Inside a robot's base, a 10 mm polyurethane air hose lies in a loose loop just above the bottom cover. Each time the robot turns, up to half a turn either way, the loop shifts and rubs. Something must lie between hose and cover so that the hose slides and does not wear.

- The base has a round recess in its underside, 444 mm across and 8 mm deep.
- A steel cover, 2.28 mm thick, closes the recess from below. Twelve M5 screws on a 418 mm circle hold it, and their heads are 2.75 mm high.
- Nothing may stand out below the base's underside.
- The hose carries no load but its own weight. Some grease gets onto it.
- 1,200 a year.

Polyurethane on steel would drag, so the hose gets a sheet of acetal, which is slippery and does not mind grease. The steel cover backs it everywhere, so it needs no stiffness of its own.

Thickness is set by the recess: 8 - 2.28 - 2.75 leaves 2.97 mm. With a 2 mm sheet the screw heads stay about 1 mm inside the base.

The disc is 440 mm across, 2 mm smaller all round than the recess. The cover's own screws pass through twelve 5.5 mm holes and clamp the sheet, so no extra fasteners are needed. It is a flat outline with holes and is laser-cut from sheet without any tooling.

CAD program (OpenSCAD, mm):

```openscad
// Glide sheet.

$fn = 96;
eps = 0.01;

CLEAR_5 = 5.5;

SOLE_COVER = 440;
SOLE_RING = 418;
SOLE_COUNT = 12;
GLIDE_SHEET = 2;  // it lines the sole cover, under the air hose's loop

// Spots on a bolt circle; they straddle the x axis.
module ring(d, count) {
    for (k = [0 : count - 1])
        rotate([0, 0, 180 / count + k * 360 / count])
            translate([d / 2, 0, 0])
                children();
}

module rod(d, z0, z1) {
    translate([0, 0, z0])
        cylinder(d = d, h = z1 - z0);
}

difference() {
    rod(SOLE_COVER, 0, GLIDE_SHEET, $fn = 360);
    ring(SOLE_RING, SOLE_COUNT)
        rod(CLEAR_5, -eps, GLIDE_SHEET + eps);
}
```
